This part closes the bottom of an outdoor electrical cabinet. It lies inside a welded skid whose opening is 1500 wide and 1650 deep, flush with the skid's top, because frame tubes rest on both. Fork troughs below carry it and are cut to suit its thickness. They leave fields of about 350 × 350 unsupported.

Datum is the middle of the opening, y to the rear. A cross tube ends the dry front compartment at y = −402. Behind it, rain falls in through an open top: up to 100 mm/h on 1.8 m². That chamber's other tubes have their inner faces at x = ±736 and y = 811. Water must not drip into the troughs, which cover x = ±(102 to 398) and y = ±(177 to 473).

A fitter may kneel on it, 1 kN. 100 a year.

The part has to span 350 mm fields, weld to its neighbours and let water out at the right places. One flat sheet of S235, 2.66 thick, does it. Under a kneeling fitter a field sags about 4 mm by the simple plate formula, which does no harm here.

It measures 1496 × 1646. That leaves 2 mm all round, so it drops into a welded skid that is never quite square.

The rain comes to 0.05 l/s. Four 10 mm holes pass that with about 4 mm of water standing over them. They are at x = ±650, y = 0 and 720, all in the wet chamber and clear of the troughs, so they drip straight to the ground. The front compartment has none.

The outline and holes are laser cut in one go. The sheet is coated together with the welded frame.

The model, in CadQuery:

```python
"""Floor."""

import cadquery as cq

WIDTH, DEPTH = 1600, 1750
MEDIUM = 2.66
SKID_FLANGE = 50
SKID_SPAN = DEPTH - 2 * SKID_FLANGE
FLOOR_GAP = 2
DRAIN_D, DRAINS = 10, [(x, y) for x in (-650, 650) for y in (0, 720)]

result = (
    cq.Workplane("XY")
    .rect(WIDTH - 2 * (SKID_FLANGE + FLOOR_GAP), SKID_SPAN - 2 * FLOOR_GAP)
    .pushPoints(DRAINS)
    .circle(DRAIN_D / 2)
    .extrude(MEDIUM)
)
```
